- Carries the bracket of the laser scanner by which a driverless carrier steers. After a repair the scanner must return to its old heading within 0.2°, without being set up again.
- Datum: the point midway between two parallel frame rails, on the line of the bracket's holes, at the level of the rails' top faces.
- Rails: steel tubes 30 mm wide, centred 115 mm to each side. Their front ends lie 23 mm ahead of the datum.
- Bracket: a flat plate resting on top. On the cross line it has clearance holes for M6 screws 68 mm to each side, and holes for 6 mm dowels 84 mm to each side, one 6.04 mm and the other 6.3 mm wide.
- Load: 1.2 kg, centred about 37 mm ahead of the line, with jolts from door sills.
- The frame is welded steel, coated, in dusty indoor air. 200 a year.

The heading depends on two dowels that stay put, so they belong in one rigid piece that bridges both rails. A 6 mm S235 plate does this: laser cut, then welded to the rails.

At 244 mm long it spans the 200 mm gap and laps 22 mm onto each rail, which leaves 8 mm of rail outside it for a fillet weld. At 46 mm wide its front edge is flush with the rails' ends.

The dowels press into holes reamed to 5.98 mm. With the bracket's looser hole the heading can shift by 2 × (0.02 + 0.15)/168 from one extreme to the other, or 0.12°, which is inside the limit. The two M6 threads lie between the dowels and only clamp.

Threads and dowel holes are machined after the frame is welded, because welding would pull them out of place.

CAD program (build123d, mm):

```python
"""Scanner pad."""

from build123d import *

PLATE = 6
PAD = (46, 244)
BRACKET_SCREW_PITCH = 136
BRACKET_DOWEL_PITCH = 168
DOWEL_D = 6
DOWEL_SEAT = DOWEL_D - 0.02


def grid(pitch_x, pitch_y, x=0, y=0):
    """The corners of a rectangle about (x, y), or the ends of a line if one pitch is 0."""
    return [(x + dx, y + dy) for dx in sorted({-pitch_x / 2, pitch_x / 2}) for dy in sorted({-pitch_y / 2, pitch_y / 2})]


with BuildPart() as pad:
    with BuildSketch():
        RectangleRounded(*PAD, 4)
    extrude(amount=PLATE)
    with Locations(*grid(0, BRACKET_SCREW_PITCH)):
        Hole(6 / 2)
    with Locations(*grid(0, BRACKET_DOWEL_PITCH)):
        Hole(DOWEL_SEAT / 2)

result = pad.part
```
